A 71 g toy quadcopter, which must survive 1 m falls, needs 200,000 nose covers a year that also close its camera's bearings; x runs left from the middle, y toward the tail, z up from the ground. The cover continues a canopy (1.0 wall, crown at z 44.4) at a seam that runs level at z 28.4 from y −44.4, the front root of the canopy's guard rings, to y −19.4, then through y −12.1, z 30.4, and up at 3.5° aft; frame posts with 1.6 through holes end at x ±6.3, y −20.6, z 37.5. The camera, 16.9 wide, tilts 90° about y −43.5, z 33.7 on 3.0 journals in half saddles open upward, its 2.6 peg (6.6 from the axis, 1.3 proud on the right) must stop 4° past vertical under 1.4 N, and the cover must keep in a gear ending at x 11.35, a servo (top z 33.2, y −27.9) and an upright board (top z 39.8, y −16).

The cover is a thin shell with many inside features, so it is moulded in ABS with 1.0 walls. The parting follows the lower edge and the seam.

A notch 17.9 wide at the axis leaves the camera 0.5 a side there. The cheeks carry the upper bearing halves, bored 3.2 for the 3.0 journals. The right cheek is doubled to 2.0: the peg's recess takes 1.0 of it and 1.0 runs on unbroken behind, so the cheek can bear a knock on the camera. The recess ends where the peg arrives 4° past vertical.

At the seam a tongue 5 wide slides under the canopy and holds the rear edge. Two bosses land on the frame's posts and take screws from below, which leaves the top clean. Ribs end 0.2 above the servo and the board, and another stands 0.2 outside the gear, so these parts are kept in without being squeezed.

CAD program (CadQuery, mm):

```python
"""Nose cowl. Covers the nose, closes the camera's two bearings, stops its downward tilt, and keeps its gear, the servo and the video module in place."""

import cadquery as cq
from math import atan2, cos, degrees, dist, radians, sin, tan

WALL = 1.0
GAP = 0.2  # seams and slides
DRAFT, RIB_DRAFT, SHUT_DRAFT = 1.0, 0.6, 3.5  # on walls, on ribs, and on edges where the mould's halves shut on each other
SIDES = (1, -1)
PILOT_D = 1.1
BOSS_D = 3.2
DECK_Z = 20.8
FLOOR_Z = DECK_Z + WALL
ROOT_Y = 44.4
FUSELAGE = [(-57, 13.5, 26, 12.9, 42.7, 45.2), (-44, 13.8, 26, 12.8, 43.2, 45.7), (-28, 14.4, 26, 12.1, 43.2, 45.5), (-12, 15.5, 26, 10.7, 42.8, 44.5),
            (1, 15.7, 26, 10.5, 41.1, 42.7), (14, 15.4, 26, 10.2, 39.0, 40.5), (28, 14.9, 26.2, 9.6, 36.2, 37.6), (41, 14.5, 26.6, 8.9, 33.6, 34.8), (57, 14.2, 26.9, 8.0, 30.4, 31.3)]
NOSE_FOOT_Z = 22
NOSE = [(-10, 42.55, 10.65, 0, 1.7, 12.4, 5.9, 16.7, -10), (-18, 43.3, 10.7, 0, 1.65, 12.1, 5.6, 16.0, -18), (-25, 43.7, 10.7, 0, 1.6, 12.2, 5.0, 15.2, -25),
        (-32, 43.9, 10.7, 0, 1.55, 12.6, 3.6, 14.5, -31), (-39, 43.75, 10.5, 3, 1.3, 12.65, 2.3, 14.2, -36), (-46, 43.25, 10.3, 8, 0.9, 12.6, 1.8, 14.0, -40),
        (-50, 42.3, 10.1, 28, 0.7, 12.65, 1.8, 13.95, -42), (-52.1, 40.3, 10.0, 59, 0.5, 12.75, 1.8, 13.9, -43), (-53.05, 37, 10.0, 83, 0.4, 12.85, 1.85, 13.85, -44),
        (-53.3, 30, 10.0, 89, 0.4, 13.1, 1.9, 13.8, -45.5), (-53.45, NOSE_FOOT_Z, 10.0, 90, 0.4, 13.35, 1.9, 13.75, -47)]
SEAM_Y = -11.6
SEAM_KNEE = (-12.1, 30.4)
SEAM_FOOT_Y = -19.4
SILL_Z = 28.4
CHEEK_Y = -49.6
TOE, TOE_R, TOE_LEAN, SOLE = (-52.6, 24.5), 3.4, 14, [(9.4, 24.3), (14.6, 27.9)]  # the cheek's foot: its corner in the side view, and its bevel in the front view
NOTCH_X = 8.95
NOTCH_Y = -35.9
SLIT_X, SLIT_W, SLIT_L = 4.1, 0.5, 3.2
ROOT_NICK = (0.9, 3.2)  # in each cheek, over the ring's root
COWL_TONGUE = (5, 1.4)
PIVOT_Y, PIVOT_Z, JOURNAL_D = -43.5, 33.7, 3
CAMERA_W = 16.9
BEARING_X = NOTCH_X + 2 * WALL  # the right cheek is doubled, and runs on unbroken behind the stop peg's recess
STOP_R, STOP_D, STOP_L, OVERRUN = 6.6, 2.6, 1.3, 4  # stop peg, and the degrees it leaves free beyond each end of the tilt
MODULE = 0.5
CAMERA_TEETH = 24
SERVO_TEETH = 40
MESH_ANGLE = -13
TILT = 90
GEAR_X, GEAR_W = 10.25, 1.1
CENTRES = MODULE * (CAMERA_TEETH + SERVO_TEETH) / 2
SERVO_Y, SERVO_Z = PIVOT_Y + CENTRES * cos(radians(MESH_ANGLE)), PIVOT_Z + CENTRES * sin(radians(MESH_ANGLE))
SERVO_W = 6.2
SERVO_TOP = SERVO_Z + SERVO_W / 2
BAY_Y = SERVO_Y - SERVO_W / 2 - 0.1 - WALL  # back of the camera's bay
COWL_SCREWS, COWL_SEAT = [(s * 6.3, -20.6) for s in SIDES], 36.5
VIDEO, VIDEO_Y = (18, 18), -16


def polar(r, angle, centre=(0, 0)):
    return centre[0] + r * cos(radians(angle)), centre[1] + r * sin(radians(angle))


def span(middle, size):
    return middle - size / 2, middle + size / 2


def block(x, y, z, draft=0.0, r=0.0):
    """A block between two x and two y at the first z, drafted inward toward the second z, with corners of radius r."""
    lean = abs(z[1] - z[0]) * tan(radians(draft))
    sections = []
    for level, less in ((0, 0), (z[1] - z[0], lean)):
        section = cq.Sketch().rect(abs(x[1] - x[0]) - 2 * less, abs(y[1] - y[0]) - 2 * less)
        if r:
            section = section.vertices().fillet(r - less).reset()
        sections.append(section.moved(cq.Location(cq.Vector(0, 0, level))))
    return cq.Workplane("XY").placeSketch(*sections).loft(ruled=True).translate((sum(x) / 2, sum(y) / 2, z[0]))


def post(at, z, d, draft=DRAFT):
    """A round post of diameter d at the first z, drafted inward toward the second."""
    high = z[1] - z[0]
    return cq.Workplane(obj=cq.Solid.makeCone(d / 2, d / 2 - high * tan(radians(draft)), high, cq.Vector(*at, z[0])))


def across(profile, x):
    """The side view [(y, z), ...] extruded between two x."""
    return cq.Workplane("YZ", origin=(x[0], 0, 0)).polyline(profile).close().extrude(x[1] - x[0])


def along(profile, y):
    """The front view [(x, z), ...] extruded between two y."""
    return cq.Workplane("XZ", origin=(0, y[0], 0)).polyline(profile).close().extrude(y[0] - y[1])


def both(shape):
    """The shape on the left side and its mirror image on the right."""
    return shape.mirror("YZ", union=True)


def pilot(at, z, depth):
    """The hole that a tapping screw enters at height z, going up, with its lead-in."""
    r = PILOT_D / 2
    profile = [(0, z - 1), (r + 0.2, z - 1), (r + 0.2, z), (r, z + 0.3), (r, z + depth), (0, z + depth)]
    return cq.Workplane("XZ").polyline(profile).close().revolve(360, (0, 0, 0), (0, 1, 0)).translate((*at, 0))


def roof_z(y):
    """Height of the fuselage's crown."""
    a, b = next((a, b) for a, b in zip(FUSELAGE, FUSELAGE[1:]) if b[0] >= y)
    return a[5] + (b[5] - a[5]) * (y - a[0]) / (b[0] - a[0])


def eased(rows, parts=4):
    """More rows between the given ones, on curves that pass through them and never overshoot."""
    steps = [dist(a[:2], b[:2]) for a, b in zip(rows, rows[1:])]
    rates = [[(v - u) / step for u, v in zip(a, b)] for a, b, step in zip(rows, rows[1:], steps)]
    slopes = [rates[0], *([2 * p * q / (p + q) if p * q > 0 else 0 for p, q in zip(a, b)] for a, b in zip(rates, rates[1:])), rates[-1]]
    return [*([a + t * t * (3 - 2 * t) * (b - a) + t * (1 - t) * step * ((1 - t) * p - t * q) for a, b, p, q in zip(*rows[k:k + 2], *slopes[k:k + 2])]
              for k, step in enumerate(steps) for t in (n / parts for n in range(parts))), rows[-1]]


def mitre(corner, before, after, inset):
    """A section's corner (x, height), moved inward between two faces that fall outward at those angles."""
    return polar(inset / cos((after - before) / 2), 270 - degrees(before + after) / 2, corner)


def nose_section(row, inset):
    y, z, crease_x, facing, rise, edge_x, deep, foot_x, foot_y = row
    side = dist((y, z), (foot_y, NOSE_FOOT_Z)) - deep
    roof, bevel, wall = 2 * atan2(rise, crease_x), atan2(deep, edge_x - crease_x), atan2(side, foot_x - edge_x)
    crown, crease, edge = [(x, *polar(high, 90 + facing, (y, z))) for x, high in ((0, rise - inset), mitre((crease_x, 0), roof, bevel, inset), mitre((edge_x, -deep), bevel, wall, inset))]
    left = [crease, edge, (foot_x - inset / sin(wall), foot_y, NOSE_FOOT_Z)]
    right = [(-x, *rest) for x, *rest in left[::-1]]
    points = [cq.Vector(*p) for p in left + right]
    lines = [cq.Edge.makeLine(a, b) for a, b in zip(points, points[1:])]
    return cq.Wire.assembleEdges([*lines, cq.Edge.makeThreePointArc(points[-1], cq.Vector(*crown), points[0])])


def nose(inset=0.0):
    """The front of the fuselage: a crowned roof between two creases, and a chamfer that rises out of each side beside the notch and wraps round the cheek."""
    return cq.Workplane(obj=cq.Solid.makeLoft([nose_section(row, inset) for row in eased(NOSE)]))


def cowl_side(gap):
    """What the nose cowl takes of the fuselage in the side view, less the seam's gap."""
    y, z = SEAM_KNEE
    return [(-60, SILL_Z), (SEAM_FOOT_Y - gap, SILL_Z), (y - gap, z + gap / 3), (y - gap + (50 - z) * tan(radians(SHUT_DRAFT)), 50), (-60, 50)]


def stop_window():
    """The stop peg's blind recess in the right cheek, up into the cowl."""
    near, reach = polar(STOP_R, TILT / 2 + OVERRUN)
    y = PIVOT_Y + near - STOP_D / 2 - GAP, PIVOT_Y + STOP_R + STOP_D / 2 + 2 * GAP
    return block((-CAMERA_W / 2 - STOP_L - GAP, 1 - CAMERA_W / 2), y, (PIVOT_Z + reach + STOP_D / 2, PIVOT_Z - 0.1), -RIB_DRAFT)


def journal_bores():
    x = -BEARING_X - 2 * GAP, GEAR_X + GAP
    return cq.Workplane("YZ", origin=(x[0], PIVOT_Y, PIVOT_Z)).circle((JOURNAL_D + GAP) / 2).extrude(x[1] - x[0])


def cheek_foot():
    """The lower edge of the cowl's cheeks in the side view, back to the nick over the ring's root."""
    root = -ROOT_Y - GAP
    return [polar(10, 90 + TOE_LEAN, TOE), TOE, (root - 0.4, TOE[1]), (root, SILL_Z + ROOT_NICK[1]), (root + 0.3, SILL_Z + ROOT_NICK[1]), (root + ROOT_NICK[0], SILL_Z)]


def cheek_wall():
    """The side view of the cheeks' inner walls, which close on the frame's saddles."""
    lean = tan(radians(SHUT_DRAFT))
    front, rear = CHEEK_Y - 0.1, NOTCH_Y - 1.6
    return [(-70, 20), (front - lean * (PIVOT_Z - 20), 20), (front, PIVOT_Z), (rear, PIVOT_Z), (rear + lean * (60 - PIVOT_Z), 60), (-70, 60)]


def cheek_soles():
    """What the bevel under each cheek takes away."""
    (x0, z0), (x1, z1) = SOLE
    return both(along([(x0, 20), (x0, z0), (x1, z1), (40, z1), (40, 20)], (-70, -ROOT_Y + 2)))


side = (
    across([*cheek_foot(), *cowl_side(GAP)[1:]], (-30, 30))
    .edges(cq.selectors.NearestToPointSelector((0, *TOE)))
    .fillet(TOE_R)
)

inside = both(block((8, NOTCH_X + WALL + 0.15), (-56, NOTCH_Y), (47, 24), RIB_DRAFT).intersect(across(cheek_wall(), (0, 15))))
inside = inside.union(block((-BEARING_X, -NOTCH_X - 0.5), (PIVOT_Y - JOURNAL_D, NOTCH_Y - 1.5), (PIVOT_Z, 47), -RIB_DRAFT))
for at in COWL_SCREWS:
    inside = inside.union(post(at, (COWL_SEAT + WALL, 47), BOSS_D, -DRAFT))
inside = inside.union(both(block(span(4.2, 0.9), (BAY_Y + 0.6, SERVO_Y + 2.5), (SERVO_TOP + GAP, 47), -RIB_DRAFT)))
inside = inside.union(both(block(span(6.5, 0.9), span(VIDEO_Y, 2.4), (FLOOR_Z + VIDEO[1] + GAP, 47), -RIB_DRAFT)))
keeper = GEAR_X + GEAR_W + GAP
inside = inside.union(
    along([(keeper - 0.12, 47), (keeper, PIVOT_Z - 1.5), (keeper + 1.2, PIVOT_Z - 4), (15, PIVOT_Z - 4), (15, 47)], span(PIVOT_Y, 2.4))
    .intersect(block((10, 16), span(PIVOT_Y, 0.9), (20, 47), -RIB_DRAFT))
)
inside = inside.intersect(nose(WALL / 2))

cowl = (
    nose()
    .intersect(side)
    .cut(nose(WALL))
    .union(inside.intersect(side))
    .cut(cheek_soles())
    .cut(block(span(0, 2 * NOTCH_X), (-70, NOTCH_Y - 0.1), (PIVOT_Z, 48), -RIB_DRAFT, 0.8))
    .cut(block(span(0, 2 * NOTCH_X), (-70, -40), (PIVOT_Z, 20), RIB_DRAFT))
    .cut(journal_bores())
    .cut(stop_window())
)
for at in COWL_SCREWS:
    cowl = cowl.cut(pilot(at, COWL_SEAT + WALL, 6.2))

# the tab between two slits; its tongue slides under the canopy before the nose is swung down
cowl = cowl.cut(both(block(span(SLIT_X, SLIT_W), (SEAM_Y - SLIT_L, SEAM_Y + 2), (42, 47))))
edge, under = SEAM_Y + 0.15, roof_z(SEAM_Y) - 1.3
tip = edge + COWL_TONGUE[1]
cowl = cowl.union(across([(edge - 1.6, under + 0.7), (edge, under + 0.7), (edge, under), (tip, under - 0.25), (tip, under - 1.2), (edge - 0.8, under - 1.2)], span(0, COWL_TONGUE[0])))

result = cowl
```
